Eighty of these sheets, bonded into a stack 40 mm long, form the stator core of a three-phase servo motor.
- Rotor: 38 mm across, six poles, about 0.9 T in the gap, up to 6000 rpm (300 Hz).
- Winding: nine coils, each side in a slot of its own, the two sides 60° apart; 74 turns of 0.375 mm copper wire per coil. Slots are lined with 0.2 mm film and closed by a film wedge.
- Housing: aluminium, bore 65 H7, heated to 180 °C for assembly, when it grows 0.24 mm. The stack must then hold 4 N m at up to 120 °C without a pin.
- Winder and shrinking fixture must find the stack's angle.
- Needed: 120,000 a year.

At 120,000 sheets a year a progressive die is the obvious route. M400-50A, 0.5 mm thick, is an ordinary grade that serves at 300 Hz.

Nine coils have 18 sides, hence 18 slots. The 39 mm bore leaves a 0.5 mm gap to the rotor. Teeth are parallel and 3.5 mm wide: one tooth gathers 6.8 mm of bore, so it carries about 0.9 × 6.8 / 3.5 = 1.75 T, near the useful limit. That leaves slots from 20.6 to 27 mm radius, about 31 mm² each, for 8.2 mm² of bare copper plus enamel, film and air. The 1.8 mm mouth lets wire in and leaves tooth tips for the wedge to rest on.

The bonded stack is ground outside to 65.14 mm, so it enters the hot housing with 0.10 mm to spare and is gripped when cold. The die cuts the sheet 0.2 mm larger, at 65.34 mm, since a sheet cut at the finished size would leave nothing to grind. A shallow round notch marks its angle; it lies behind a tooth, where the yoke has most iron around it.

The part in build123d (millimetres):

```python
"""Stator lamination."""

import math
from build123d import *

STATOR_SHRINK = 0.14  # in an H7 bore heated to 180 C; it stays tight at 120 C
GRIND_STOCK = 0.2  # on diameter; ground off the bonded stack
STATOR_OD = 65
STATOR_BORE = 39
SHEET_T = 0.5
SLOTS = 18
SLOT_ANGLE = 360 / SLOTS
TOOTH_W, SLOT_MOUTH, SLOT_TOP_R, SLOT_BOTTOM_R, SLOT_CORNER_R, SLOT_TOP_CORNER_R = 3.5, 1.8, 20.6, 27, 0.8, 0.25
STACK_NOTCH_D, STACK_NOTCH_R, STACK_NOTCH_ANGLE = 4.2, 33.9, 50  # behind a tooth; it clocks the stack in winder and shrinking fixture


def polar(r, angle):
    return r * math.cos(math.radians(angle)), r * math.sin(math.radians(angle))


def slot_half_width(r, inset=0):
    """Half the width of a slot between two parallel-sided teeth."""
    half = math.radians(SLOT_ANGLE / 2)
    return r * math.tan(half) - (TOOTH_W / 2 + inset) / math.cos(half)


def slot_shape(top, inset, top_corner=0):
    """A slot along X from the radius top outward, less an inset at its flanks and bottom."""
    bottom = SLOT_BOTTOM_R - inset
    with BuildSketch() as slot:
        Polygon((top, -slot_half_width(top, inset)), (bottom, -slot_half_width(bottom, inset)),
                (bottom, slot_half_width(bottom, inset)), (top, slot_half_width(top, inset)), align=None)
        fillet(slot.vertices().group_by(Axis.X)[-1], SLOT_CORNER_R - inset)
        if top_corner:
            fillet(slot.vertices().group_by(Axis.X)[0], top_corner)
    return slot.sketch


STACK_NOTCH_AT = polar(STACK_NOTCH_R, STACK_NOTCH_ANGLE)

slot = slot_shape(SLOT_TOP_R, 0, SLOT_TOP_CORNER_R)
with BuildPart() as sheet:
    with BuildSketch():
        Circle((STATOR_OD + STATOR_SHRINK + GRIND_STOCK) / 2)
        Circle(STATOR_BORE / 2, mode=Mode.SUBTRACT)
        with PolarLocations(0, SLOTS):
            add(slot, mode=Mode.SUBTRACT)
            Rectangle(SLOT_TOP_R, SLOT_MOUTH, align=(Align.MIN, Align.CENTER), mode=Mode.SUBTRACT)
        with Locations(STACK_NOTCH_AT):
            Circle(STACK_NOTCH_D / 2, mode=Mode.SUBTRACT)
    extrude(amount=SHEET_T)

result = sheet.part
```
